Six arc magnets, 50 mm long and 3 mm thick with an inner radius of 11.2 mm, are glued round this piece, which carries their flux from pole to pole and their torque to the shaft. The shaft's seat is 12.035 ± 0.0055 mm across and grips at each end of the piece, over about 8.5 mm. A ring is pressed up against each end and must never load the brittle magnets. Torque peaks at 3.7 N m, but the joint must outlast a drive pin that shears at up to 17 N m. The rotor runs dry at up to 7,680 rpm; 3,000 a year.

Flux needs iron, so the yoke is steel. It is a plain ring, turned from 11SMnPb30, which cuts fast, and zinc-plated against rust.

- Outside it is 22.3 mm, which leaves 0.05 mm for glue under the magnets. The wall is 5.15 mm. With about 1 T at the magnets it carries 7.4 / 5.15 = 1.4 T, below saturation.
- The 12 mm bore, to H7, is at least 0.0115 mm tight on the seat. Pressing flattens the roughness of both, about 0.8 × (0.0025 + 0.004) = 0.005 mm for a ground seat and a reamed bore, so only 0.0065 mm is sure to grip. That gives 0.0065 / 12 × 200,000 / 2 × 0.71 = 38 MPa, and 38 × 640 mm² × 0.08 × 6 mm = 12 N m: enough for the motor's 3.7 N m, but 5 N m short of the pin's 17 N m.
- So before it is made, the bore's tolerance must change from H7 to H6, 12.000 to 12.011 mm. At least 0.0185 - 0.005 = 0.0135 mm then grips, with 80 MPa, and 80 × 640 × 0.08 × 6 = 25 N m, more than the pin's 17 N m. The bore is honed to this size after plating, as 0.005 mm of zinc on its wall would close it by 0.01 mm.
- It is 50.4 mm long, 0.4 mm more than the magnets, so the end rings stop on steel.
- A 0.5 mm chamfer at both ends of the bore starts the press fit straight.

The model, in FreeCAD:

```python
"""Rotor yoke."""

import FreeCAD as App
import Part
from FreeCAD import Vector

LEAD_IN = 0.5
MAGNET_L = 50
YOKE_D, YOKE_L, YOKE_BORE = 22.3, MAGNET_L + 0.4, 12  # the balance rings bear on the yoke, never on a magnet
outside = YOKE_D
bore = YOKE_BORE
length = YOKE_L
lead_in = LEAD_IN

part = Part.makeCylinder(outside / 2, length)
part = part.cut(Part.makeCylinder(bore / 2, length + 2, Vector(0, 0, -1)))
if lead_in:
    bore_edges = [e for e in part.Edges
                  if isinstance(e.Curve, Part.Circle) and abs(e.Curve.Radius - bore / 2) < 1e-6]
    part = part.makeChamfer(lead_in, bore_edges)

result = part
Part.show(result)
```
